A reed contact in a position switch must ignore a welding cable that carries 8 kA at a distance of 100 mm. It closes at 7 mT and opens at 4 mT. The magnet it should see lies below and gives 9 to 12 mT there. Wires arrive from the rear.

The shield sits under the roof of a plastic case. From the lamp's axis, with forward positive:
- The room ends at +13.9 mm, is 9.25 mm wide at the roof and opens 11.2 mm below it. Ribs block it behind -3.4 mm.
- The reed's centre is at +5.5 mm.
- The circuit board is 6.8 mm wide here and ends at +12.4 mm, 8.6 mm below the roof.
- A 2.8 mm lamp pipe passes at zero, and a post 2.2 mm thick at +9.5 mm, 0.6 mm aside.

Resin fills everything afterward. 8,000 a year.

The cable makes 16 mT at 100 mm. An iron hood leads most of that round the reed. It has a roof, two sides and a front flap, and stays open below for the magnet and behind for the wires.

Soft DC01 sheet, 0.8 mm thick, is enough. Even if the hood gathers the field from twice its width, its two walls carry 16 mT × 18.4/1.6 = 0.18 T, far from saturation. About a sixth should get through, some 2.7 mT, which has to be tested.

The hood is 9.2 mm wide and runs from -2.8 to +13.8 mm, so the case itself locates it. Inside, it clears the board by 0.4 mm at each side and 0.6 mm in front. It is 10.4 mm high and stays below the resin's surface.

It is blanked with its 3 mm lamp hole and 2.5 mm post hole, then bent. The flap is 6 mm wide, narrower than the gap between the sides, so it folds freely.

CAD program (build123d, mm):

```python
"""Switch shield. An iron hood, open below and behind, that leads welding fields round the reed."""

from build123d import *

LENS_D = 3
SHIELD_X, SHIELD_W, SHIELD_H, SHIELD_T = (-2.8, 13.8), 9.2, 10.4, 0.8
SHIELD_FLAP_W = SHIELD_W - 4 * SHIELD_T
POST_AT = (9.5, 0.6)
POST_HOLE = 2.5

start, end = SHIELD_X
bend_x = end - 2 * SHIELD_T
with BuildPart() as shield:
    with BuildSketch(Plane.YZ.offset(start)) as channel:
        Rectangle(SHIELD_W, SHIELD_H, align=(Align.CENTER, Align.MAX))
        fillet(channel.vertices().group_by(Axis.Y)[-1], 2 * SHIELD_T)
        with Locations((0, -SHIELD_T)):
            RectangleRounded(SHIELD_W - 2 * SHIELD_T, 2 * SHIELD_H, SHIELD_T, align=(Align.CENTER, Align.MAX), mode=Mode.SUBTRACT)
    extrude(amount=bend_x - SHIELD_T - start)
    with BuildSketch(Plane.XZ) as flap:
        with Locations((end, 0)):
            Rectangle(3 * SHIELD_T, SHIELD_H, align=Align.MAX)
        fillet(flap.vertices().sort_by_distance((end, 0, 0))[0], 2 * SHIELD_T)
        with Locations((end - SHIELD_T, -SHIELD_T)):
            RectangleRounded(SHIELD_H, 2 * SHIELD_H, SHIELD_T, align=Align.MAX, mode=Mode.SUBTRACT)
    extrude(amount=SHIELD_FLAP_W / 2, both=True)
    Hole(LENS_D / 2)
    with Locations(POST_AT):
        Hole(POST_HOLE / 2)

result = shield.part
```
